A dough mixer's motor hangs shaft up through an opening in a deck, and a bracket above the deck must carry it.

- Motor: 190 mm diameter, about 19 kg. Its flange faces up, 60 mm above the deck, with a 110 mm spigot and four M8 threads on a 130 mm circle.
- Belts pull the shaft forward with up to 1,200 N, above the flange.
- To lay and tension the belts the motor must move 20 mm forward and 20 mm back from its middle position, and stay square.
- The deck offers four M8 threads, 68 mm apart fore and aft and 250 mm apart across, centred on the motor's middle position.
- Walls stand 165 mm to each side of the motor's axis.
- Dry, warm and dusty; adjusted a few times in its life with a spanner from above.
- Yearly need: 300.

A hat section folded from one 4 mm sheet does the job: a flat top for the flange, two legs and two feet. The legs stand 200 mm apart inside, so the 190 mm motor passes with 5 mm on each side. They run fore and aft, parallel to the belt pull, and take it in their own plane, where sheet is stiff.

The top has a 110.5 mm hole for the spigot and four 9 mm holes. The motor bolts up against its underside, which lies 60 mm above the deck.

The adjustment is in the feet: four 9 mm slots with 40 mm between end centres, parallel to the folds, give 20 mm each way. At 140 mm long, the bridge leaves over 11 mm of metal beyond each slot.

It is mild steel, laser-cut flat with all holes, folded four times and zinc plated, since paint would creep under the clamped feet.

The part in CadQuery (millimetres):

```python
"""Motor bridge. Takes an IEC 100 B14 flange; its slots tighten the belts.

Drawn with x across from the motor's axis, y up from the deck's top and z rearward from the bridge's front edge.
"""

from math import cos, radians, sin
import cadquery as cq

BRACKET = 4
HEAD_Z = 723
HEAD_DECK = 10  # the deck's thickness
DECK_Z = HEAD_Z + HEAD_DECK
MOTOR_X = 505.5
MOTOR_Z = 793
MOTOR_PCD = 130
BRIDGE_L, BRIDGE_HALF, BRIDGE_FOOT = 140, 102, 141
BELT_SLOT = 40  # the motor slides 20 in to take the belts, and 20 out to tighten them
BRIDGE_BOLTS = [(MOTOR_X + x, y) for x in (-34, 34) for y in (-125, 125)]


def polar(diameter, turn=45):
    """Four places on a bolt circle."""
    return [(diameter / 2 * cos(radians(turn + a)), diameter / 2 * sin(radians(turn + a))) for a in range(0, 360, 90)]


BRIDGE_H = MOTOR_Z - DECK_Z + BRACKET / 2
BRIDGE_TOP = BRIDGE_H + BRACKET / 2
LEG_IN, LEG_OUT = BRIDGE_HALF - BRACKET / 2, BRIDGE_HALF + BRACKET / 2

right = [
    (LEG_IN, BRIDGE_TOP - BRACKET),
    (LEG_IN, 0),
    (BRIDGE_FOOT, 0),
    (BRIDGE_FOOT, BRACKET),
    (LEG_OUT, BRACKET),
    (LEG_OUT, BRIDGE_TOP),
]
left = [(-x, y) for x, y in reversed(right)]

# Sheet with its bends: BRACKET inside, twice that outside
bridge = (
    cq.Workplane("XY")
    .polyline(right + left)
    .close()
    .extrude(BRIDGE_L)
    .edges("|Z")
    .edges(cq.selectors.BoxSelector((-LEG_OUT - 1, 1, 0), (LEG_OUT + 1, BRIDGE_TOP - 1, BRIDGE_L)))
    .fillet(BRACKET)
    .edges("|Z")
    .filter(lambda e: abs(e.Center().x) < LEG_OUT + 1 and not 1 < e.Center().y < BRIDGE_TOP - 1)
    .fillet(2 * BRACKET)
)

openings = (
    cq.Workplane("XZ", origin=(0, 0, BRIDGE_L / 2))
    .circle(55.25)
    .pushPoints(polar(MOTOR_PCD))
    .circle(4.5)
    .pushPoints([(y, x - MOTOR_X) for x, y in BRIDGE_BOLTS])
    .slot2D(BELT_SLOT + 9, 9, 90)
    .extrude(-2 * BRIDGE_H)
)

result = bridge.cut(openings)
```
